A robot's arm links are thin tubes, and something has to give their ends a face for the next joint piece.
- Tube: aluminium, 65 mm outside, bored to 61 mm for 26 mm from its end. A 4.02 mm pin hole goes through its wall 12.5 mm from the end.
- Joint piece: a flat foot 66 mm across with a centring pilot 39.97 mm wide and 1.5 mm long. It has six 3.4 mm holes on a 46 mm circle, the first at 0°, and a 3 mm pin standing 4 mm out at 90°. Its M3 screws reach 5.5 mm beyond the face.
- The pin hole in the tube lies at 0° and sets the joint's angle. All angles run counter-clockwise, seen from the tube toward the joint piece.
- A bundle of wires, with small plugs, passes through the middle.
- Load: 70 N m of bending, 20 N m of twist.
- Three per arm, 300 a year.

Threads won't hold in a 2 mm tube wall, so I bond in a turned 6061-T6 plug. Its spigot is 60.85 mm across and 25 mm long, which leaves 0.15 mm across, or 0.075 mm all round, for glue. Bending shears that glue by about 70,000 / (π × 30.4² × 25) = 1 MPa, low for a structural epoxy.

A rim 3 mm thick and 65 mm across stops it flush against the tube. Behind the face a web 8 mm thick carries six M3 threads and the 3.02 mm pin hole, all cut through. Each screw sees about 4 × 70 / (6 × 0.046) = 1.0 kN.

The web is bored to 40.02 mm for the pilot, and that bore also passes the wires. Behind it the sleeve opens to 55 mm to save weight. A 3.98 mm cross hole in the sleeve, 15.5 mm from the face, holds a pressed pin that is driven in while the glue is wet.

The part in CadQuery (millimetres):

```python
"""Tube plug. Its face lies at z = 0 and z runs into the tube, whose end is at z = 3."""

import cadquery as cq

EDGE = 0.4  # lead-in chamfer
SEAT = 0.02
DOWEL_D = 3
BORE, CIRCLE, SCREWS, SCREW = 40, 46, 6, 3  # the face: pilot, screw circle, screws
TUBE_D = 65
TUBE_SEAT, TUBE_LAP, TUBE_BOND, SLEEVE_BORE = 61, 25, 0.15, 55
CROSS_PIN = 4
PLUG_RIM, PLUG_T = 3, 8

tube_r, spigot_r = TUBE_D / 2, (TUBE_SEAT - TUBE_BOND) / 2
bore_r, sleeve_r = (BORE + SEAT) / 2, SLEEVE_BORE / 2
z1 = PLUG_RIM + TUBE_LAP

plug = (
    cq.Workplane("XZ")
    .polyline([
        (tube_r - EDGE, 0), (tube_r, EDGE), (tube_r, PLUG_RIM),
        (spigot_r, PLUG_RIM), (spigot_r, z1 - 1), (spigot_r - 1, z1),
        (sleeve_r + EDGE, z1), (sleeve_r, z1 - EDGE), (sleeve_r, PLUG_T),
        (bore_r + EDGE, PLUG_T), (bore_r, PLUG_T - EDGE), (bore_r, EDGE), (bore_r + EDGE, 0),
    ])
    .close()
    .revolve(360, (0, 0), (0, 1))
)

# link screws
plug = (
    plug.copyWorkplane(cq.Workplane("XY"))
    .polarArray(CIRCLE / 2, 0, 360, SCREWS)
    .circle(SCREW / 2)
    .cutBlind(PLUG_T)
)

# dowel
plug = (
    plug.copyWorkplane(cq.Workplane("XY"))
    .pushPoints([(0, CIRCLE / 2)])
    .circle((DOWEL_D + SEAT) / 2)
    .cutBlind(PLUG_T)
)

# cross pin, through one wall of the end that is bonded into the tube
plug = (
    plug.copyWorkplane(cq.Workplane("YZ", origin=(0, 0, PLUG_RIM + TUBE_LAP / 2)))
    .circle((CROSS_PIN - SEAT) / 2)
    .cutBlind(TUBE_D / 2)
)

result = plug
```
